Function: outer side of a swinging track arm on a rescue robot, at the end where the arm pivots. It takes the swing torque from a steel hub and passes it along the arm. Yearly need: 8.

Datum: the pivot axis, x along the arm.

- The hub's boss, 33.8 mm across, passes through. Its flange lies on the outer face.
- Six screws with ground 6 mm shoulders sit on a 48 mm circle, the first on the x axis. They reach 4 mm into this part and must fit without play.
- A spacer between the arm's two sides is held by an M8 screw at x 149.
- Two bars that join this part to the arm's tip are held by M4 screws at x 125 and 149, 30 mm to each side.
- A pump must reach a slanted tyre valve behind the part. The valve ends 51 mm from the axis, and its line crosses the part 70 to 76 mm from the axis.
- The belt's guides run 93 mm to each side of the x axis. The tip's own plate begins at x 195.
- Torque: 260 N m at worst, in a landing, with the tip wheel at x 360.

The torque acts in the part's own plane, so a flat plate is stiff where it matters. I take 5 mm 6061-T6, laser-cut, 95 mm wide, round about the pivot and ending at x 165.

At the weakest section, through the hub hole and two screw holes, 260 N m gives 260,000 / 6,850 mm³ = 38 MPa, even if this plate carries it all. The six shoulders share 260 / (6 × 0.024) = 1.8 kN each. On 6 × 4 mm that is 75 MPa of bearing pressure, which the alloy takes.

Play would hammer these holes out with every reversal. They are therefore reamed to 6 mm together with the hub, so that all six shoulders bear. The other screws only clamp, and get clearance holes of 9 and 4.5 mm.

For the bars, clamping alone is too weak. At x 137, the middle of their four M4 screws, the worst landing leaves 260 × 223 / 360 = 161 N m. If this plate carries it all, each screw must hold 161 / (4 × 0.0323) = 1.25 kN. An M4 screw clamps with some 4 kN, which holds about 0.8 kN by friction, and its nut can slide along the bar's slot. So the bars would slip. I therefore also glue them to this plate with epoxy, over the whole 53 mm that they overlap it: 161 / 0.06 = 2.7 kN on some 570 mm² is 4.7 MPa, and epoxy on clean, roughened aluminium takes 15. The glue sets with all screws tight and the tip's plate in place, so that the bars lie true. The tip's plate itself gets no glue, as it slides along the bars to tighten the belt. This plate and its two bars are then replaced as one.

The window runs from x 33 to 114 and is 22 mm high. It opens the way to the valve and leaves 6 mm of metal beside the nearest fitted screw.

The part in CadQuery (millimetres):

```python
"""Pivot plate."""

import cadquery as cq

PLATE = 5
PLATE_W, PLATE_L, PLATE_CORNER, WINDOW = 95, 165, 8, (33, 114, 22)
MEMBER_U = 149
BRIDGE_SCREWS = (125, 149)
BRIDGE_V = 30
DISC_BOSS = 34
DISC_PCD = 48
SHOULDER_SCREW_D = 6  # shoulder diameter, h8
THREAD = {2.5: (0.45, 2.9, 2, 5, 2), 3: (0.5, 3.4, 2.5, 5.5, 2.4), 4: (0.7, 4.5, 3, 7, 3.2),
          5: (0.8, 5.5, 4, 8, 4.7), 6: (1, 6.6, 5, 10, 5.2), 8: (1.25, 9, 6, 13, 6.8)}
CLEAR = {d: sizes[1] for d, sizes in THREAD.items()}


def plate_blank(length, window):
    """A plate that is round about its axle, with a long window."""
    r = PLATE_W / 2
    opening = (
        cq.Workplane("XY")
        .center((window[0] + window[1]) / 2, 0)
        .rect(window[1] - window[0], window[2])
        .extrude(PLATE)
        .edges("|Z")
        .fillet(6)
    )
    return (
        cq.Workplane("XY")
        .moveTo(0, -r)
        .lineTo(length - PLATE_CORNER, -r)
        .lineTo(length, -r + PLATE_CORNER)
        .lineTo(length, r - PLATE_CORNER)
        .lineTo(length - PLATE_CORNER, r)
        .lineTo(0, r)
        .threePointArc((-r, 0), (0, -r))
        .close()
        .extrude(PLATE)
        .cut(opening)
    )


def bridge_points(us):
    return [(u, v) for u in us for v in (-BRIDGE_V, BRIDGE_V)]


PLATE_HOLES = bridge_points(BRIDGE_SCREWS)  # the bars are also glued here, to the face at z = 0

holes = (
    cq.Workplane("XY")
    .circle(DISC_BOSS / 2)
    .polarArray(DISC_PCD / 2, 0, 360, 6)
    .circle(SHOULDER_SCREW_D / 2)
    .pushPoints([(MEMBER_U, 0)])
    .circle(CLEAR[8] / 2)
    .pushPoints(PLATE_HOLES)
    .circle(CLEAR[4] / 2)
    .extrude(PLATE)
)

result = plate_blank(PLATE_L, WINDOW).cut(holes)
```
